At the end of each robot arm, two parallel rods hang from ball links. We need the cross piece that carries the two balls under the arm; 30 a year.

Datum: the point on the arm's underside where an M4 screw crosses it. The arm is a 25 mm square tube.

- Ball centres lie 4.5 mm below the underside and 25 mm to each side, on a line square to the arm.
- Each ball is 10 mm wide with a 3 mm bore. An M3 x 16 screw holds it from outside.
- The link round each ball has an eye 11.5 mm across. Its shank is 6.4 mm thick from 9 mm off the ball's centre. It tilts up to 35° toward the arm and must touch nothing.
- The M4 screw comes from below, with a 7 mm head, and clamps the piece to the arm's lower wall. A 7 mm sleeve inside the tube stands on that wall and carries the nut.

A stalled servo puts 15 N on the pair. The piece must not turn on its single screw.

The balls' inner faces are 40 mm apart, so that is the overall length. The piece is turned from 12 mm bar of 6061-T6, full width only over the middle 30 mm. Beyond that it tapers from 7 to 5 mm. At 35° the shank's shoulder comes within 5.5 mm of the ball axis, 7.8 mm inboard of the ball's centre. A full 6 mm radius would foul it there; the taper is about 3 mm in radius.

The ends are tapped M3, 7 mm deep, for the 6 mm of screw that passes the ball.

A seat milled 4.5 mm above the bar's axis sets the ball height. It is 25.3 mm long for the 25 mm arm, and leaves a lip 1.5 mm high at each side. The screw's grip keeps the bar from turning: tightened to 2 N m it presses with about 2.5 kN, which at a friction of 0.15 and a radius of 3 mm holds 1.1 N m. All 15 N on one ball would ask 0.38 N m. The lips have 0.15 mm of play at each side, and catch the bar after about 2° should the screw slacken. Opposite, a flat 10 mm long gives the screw's head a seat, with 9.5 mm of metal between. The 4.5 mm cross hole clears M4.

The model, in CadQuery:

```python
"""Elbow bar. Along z; the arm lies in the seat at +x, between two lips that keep the bar within about 2 degrees of square.

The origin lies on the ball axis, 4.5 mm below the brief's datum; +x is up."""

import cadquery as cq

M4_CLEAR = 4.5
ELBOW_DROP = 17
BALL_SPAN = 50
TUBE = 25
BAR_D, BAR_L, BAR_SEAT_W, BAR_FLAT, BAR_FLAT_W, BAR_EDGE = 12, 30, TUBE + 0.3, 5, 10, 0.4
PIN_TAP, PIN_DRILL = 7, 9.5  # M3 holes for the ball screws
BALL_W = 10
NIB_D, NIB_TIP, NIB_SPAN = 7, 5, BALL_SPAN - BALL_W  # the bar ends in nibs, which leave the ball links room to tilt

bar = (
    cq.Workplane("XZ")
    .polyline([
        (0, -NIB_SPAN / 2),
        (NIB_TIP / 2, -NIB_SPAN / 2),
        (NIB_D / 2, -BAR_L / 2),
        (BAR_D / 2 - BAR_EDGE, -BAR_L / 2),
        (BAR_D / 2, -BAR_L / 2 + BAR_EDGE),
        (BAR_D / 2, BAR_L / 2 - BAR_EDGE),
        (BAR_D / 2 - BAR_EDGE, BAR_L / 2),
        (NIB_D / 2, BAR_L / 2),
        (NIB_TIP / 2, NIB_SPAN / 2),
        (0, NIB_SPAN / 2),
    ])
    .close()
    .revolve(360, (0, 0), (0, 1))
)
for end in (">Z", "<Z"):
    bar = bar.faces(end).workplane().hole(3, PIN_TAP)  # M3
    bar = bar.faces(end).workplane().hole(2.5, PIN_DRILL)

seat = cq.Workplane(origin=(ELBOW_DROP - TUBE / 2, 0, 0)).box(
    BAR_D, BAR_D, BAR_SEAT_W, centered=(False, True, True)
)
flat = cq.Workplane(origin=(-BAR_FLAT - BAR_D, 0, 0)).box(
    BAR_D, BAR_D, BAR_FLAT_W, centered=(False, True, True)
)
bolt = cq.Workplane("YZ").circle(M4_CLEAR / 2).extrude(BAR_D / 2, both=True)

result = bar.cut(seat).cut(flat).cut(bolt)
```
